- A drone has a small pilot camera on one side of its nose and a lamp on the other. This part holds either one in the hull.
- Camera and lamp have the same barrel, 8 mm across and 7 mm long, with a thin lead at the back.
- Both must look straight ahead. At their places the hull's outward normal points 39 degrees away from that, mirrored left and right.
- The hull is 1.25 mm thick and has an 11 mm hole at each place.
- Drizzle, dust and sunlight outside; no load but the airstream.
- 100 a year.

The hull's surface doesn't face forward, so the part has to turn the barrel by 39 degrees. I make it a 13 mm half ball on a short 1.5 mm collar, with an 8.3 mm bore tilted by that angle. The half ball keeps a wall round the tilted bore and covers the edge of the hull's hole.

The tilt lies in a single plane. Turning the knob about its own axis therefore aims it correctly on either side, and one shape serves both.

A 10.6 mm peg reaches 5 mm through the hull and is bonded there, with 0.4 mm of play for glue and print tolerance. A 5.5 mm way through the peg passes the lead. The barrel's front stays inside the ball's outline. PA12 powder printing makes the slanted bore without a special set-up.

The model, in FreeCAD:

```python
"""Eye knob. Its peg is bonded in the hull; z = 0 is the hull's outside."""

import FreeCAD as App
import Part
from FreeCAD import Vector

LEAD = 0.4  # lead-in chamfers
PRINT_PLAY = 0.4  # on the diameter of a printed seat that is bonded
EYE_D = 13
EYE_RISE = 1.5
EYE_HOLE = 11
EYE_AIM, EYE_UNIT, EYE_SEAT, EYE_WAY = 39, (8, 7), -2, 5.5  # the barrel's bore is turned from the hull's normal to look straight ahead
EYE_BORE = App.Placement(Vector(0, 0, EYE_RISE), App.Rotation(Vector(0, 1, 0), EYE_AIM)) * App.Placement(
    Vector(0, 0, EYE_SEAT), App.Rotation()
)
UP = Vector(0, 0, 1)


def rod(diameter, start, way, length):
    return Part.makeCylinder(diameter / 2, length, start, way)


peg, aim = EYE_HOLE - PRINT_PLAY, EYE_BORE.Rotation.multVec(UP)
knob = Part.makeCone(peg / 2 - LEAD, peg / 2, LEAD, Vector(0, 0, -5), UP)
knob = knob.multiFuse([
    rod(peg, Vector(0, 0, LEAD - 5), UP, 5 - LEAD),
    rod(EYE_D, Vector(0, 0, 0), UP, EYE_RISE),
    Part.makeSphere(EYE_D / 2, Vector(0, 0, EYE_RISE), UP, 0, 90, 360),
]).removeSplitter()
knob = knob.cut(rod(EYE_UNIT[0] + 0.3, EYE_BORE.Base, aim, EYE_D))
knob = knob.cut(rod(EYE_WAY, Vector(0, 0, 0.5), Vector(0, 0, -1), 6))

result = knob.removeSplitter()
Part.show(result)
```
